- Function: guide the drop pin of a tugger's cart coupling, and carry the two devices that keep it captive and bolt it.
- Datum: top face of the coupling's upper jaw, 7.9 mm steel plate with a round end of 40 mm diameter about the pin's axis.
- Pin: 20 mm, lifted 50 mm by hand. Its knob, 24 mm across underneath, comes to rest 22 mm above the datum.
- Keeper: an M6 screw, 10 mm long under its head, whose tip runs in a slot of the pin. The slot's floor is 6.5 mm from the axis. The screw sits 11 mm above the datum, on the right.
- Bolt: a spring plunger, thread M10 × 1 and 6 mm long, at the same height on the left.
- At the 3,000 N proof pull the pin may press sideways with 1,500 N.
- Greasy hands, floor dust. 200 a year.

Both threads set the wall. The plunger has 6 mm of thread, and the keeper's tip must stop short of the slot's floor. An outside diameter of 34 mm over a 20.4 mm bore gives a wall of 6.8 mm: the plunger's thread is fully held, and the keeper's tip ends 17 − 10 = 7 mm from the axis, 0.5 mm clear.

The same diameter leaves a 3 mm ledge on the jaw's round end for a fillet weld. S235 bar welds well to the jaw, and against 1,500 N the wall has strength to spare.

It is turned, bored and parted off at 22 mm, so the knob lands on its top face. The bore's 0.4 mm of play lets a dirty pin drop, and both ends are chamfered. The two cross holes are tapped after welding.

CAD program (build123d, mm):

```python
"""Pin guide."""

from math import hypot
from build123d import *

EDGE = 0.5  # lead-in chamfer
HITCH_PIN = 20
GUIDE_D = 34
GUIDE_H = 22
LOCK_THREAD = 10
X, Y, Z = Vector(1, 0, 0), Vector(0, 1, 0), Vector(0, 0, 1)
HIGH = (Align.CENTER, Align.CENTER, Align.MAX)
CUT = Mode.SUBTRACT


def at(x, y, z, way=Z, across=None):
    """A place whose z axis points along way."""
    return Plane((x, y, z), x_dir=across or (Y if abs(Vector(way).X) > 0.9 else X), z_dir=way).location


def drill(places, d, depth):
    with Locations(*places):
        Cylinder(d / 2, depth, align=HIGH, mode=CUT)


def chamfered(profile):
    """A closed outline; a third number breaks that corner by so much."""
    out = []
    for before, point, after in zip(profile[-1:] + profile, profile, profile[1:] + profile[:1]):
        if len(point) < 3:
            out.append(tuple(point))
            continue
        for other in (before, after):
            f = point[2] / hypot(other[0] - point[0], other[1] - point[1])
            out.append((point[0] + f * (other[0] - point[0]), point[1] + f * (other[1] - point[1])))
    return out


def half_section(profile):
    """The half section (radius, height) of a round piece."""
    return Face(Wire.make_polygon([(r, 0, z) for r, z in chamfered(profile)]))


def tube(bore, d, length, edge=0, z=0):
    c = (edge,) if edge else ()
    return [(bore / 2, z, *c), (d / 2, z, *c), (d / 2, z + length, *c), (bore / 2, z + length, *c)]


PIN_GUIDE = tube(HITCH_PIN + 0.4, GUIDE_D, GUIDE_H, EDGE)

with BuildPart() as guide:
    revolve(half_section(PIN_GUIDE), Axis.Z)
    drill([at(0, -GUIDE_D / 2, GUIDE_H / 2, -Y)], 6, GUIDE_D / 2)
    drill([at(0, GUIDE_D / 2, GUIDE_H / 2, Y)], LOCK_THREAD, GUIDE_D / 2)

result = guide.part
```
